Inside the upper terminal of a 5 A breaker, one screw clamps a wire and a comb busbar pin against opposite faces of a conductor. Design that conductor.

X is measured forward from the rail face, depth inwards from the terminal's end of the case. The comb pin, 4 x 1.5 x 12 mm, lies behind the conductor with its front face at X 14.5. The wire, up to 6.6 mm over its strands, goes in front, and the open pressure plate stands at X 23.6. The clamp frame around them is 9 mm wide inside, and pulls with about 2500 N. A plastic guard fills the first 3.65 mm of depth.

A user may tug the wire outwards with 50 N. The case offers two ribs for this, 16 mm deep, at X 17.4 to 18.5 and 22.2 to 23.3. A 0.75 mm² braid is welded on near X 18, beyond the ribs, and must not feel the tug. Make 1,000,000 a year.

Copper strip, 1.5 x 8 mm, is blanked and bent once in a progressive die. At 5 A it carries 5 / 12 = 0.4 A/mm², so it adds almost no heat and helps to lead heat out into the wire.

The clamped arm is flat on both faces, because both are contacts. Its front face lies at X 16, which leaves 7.6 mm to the open plate for the 6.6 mm wire. The width of 8 mm leaves 0.5 mm on each side in the clamp frame, which has to float.

The arm starts 3.7 mm deep, directly behind the guard. At its inner end it turns forward into a foot that reaches X 23.5 and lies behind both ribs. A tug on the wire goes through the foot into the case, and the braid on its far side stays slack. The inside bend radius is 1.2 mm.

The bar is tinned against corrosion, with the braid's weld land left bare.

The model, in OpenSCAD:

```openscad
// Upper bar. A braid joins it to the bimetal's root, so that wiring leaves the calibration alone.
// The origin is the middle of the arm's outer end, at X 15.25 and 3.7 mm deep; depth runs along -Y.

$fn = 96;

height = 90;
bar_x = 15.25;
bar_t = 1.5;
bar_w = 8;
bar_end = 3.7;
bar_foot = 16.75;
upper_bar_path = [[bar_x, height - bar_end], [bar_x, height - bar_foot], [23.5, height - bar_foot]];
bend_r = 0.8;  // centre line's radius is (bend_r + 0.5) * bar_t

function arc(c, r, from, to) =
    let (n = $fn / 4)
    [for (i = [0:n]) let (a = from + (to - from) * i / n) c + r * [cos(a), sin(a)]];

// An L-shaped strip, down from the origin and then along +x
module bent_bar(path, t, width, r) {
    corner = path[1] - path[0];
    end = path[2] - path[0];
    centre_r = (r + 0.5) * t;
    bend = corner + [centre_r, centre_r];

    linear_extrude(width, center = true)
        polygon(concat(
            [[-t / 2, 0]],
            arc(bend, centre_r + t / 2, 180, 270),
            [end - [0, t / 2], end + [0, t / 2]],
            arc(bend, centre_r - t / 2, 270, 180),
            [[t / 2, 0]]
        ));
}

bent_bar(upper_bar_path, bar_t, bar_w, bend_r);
```
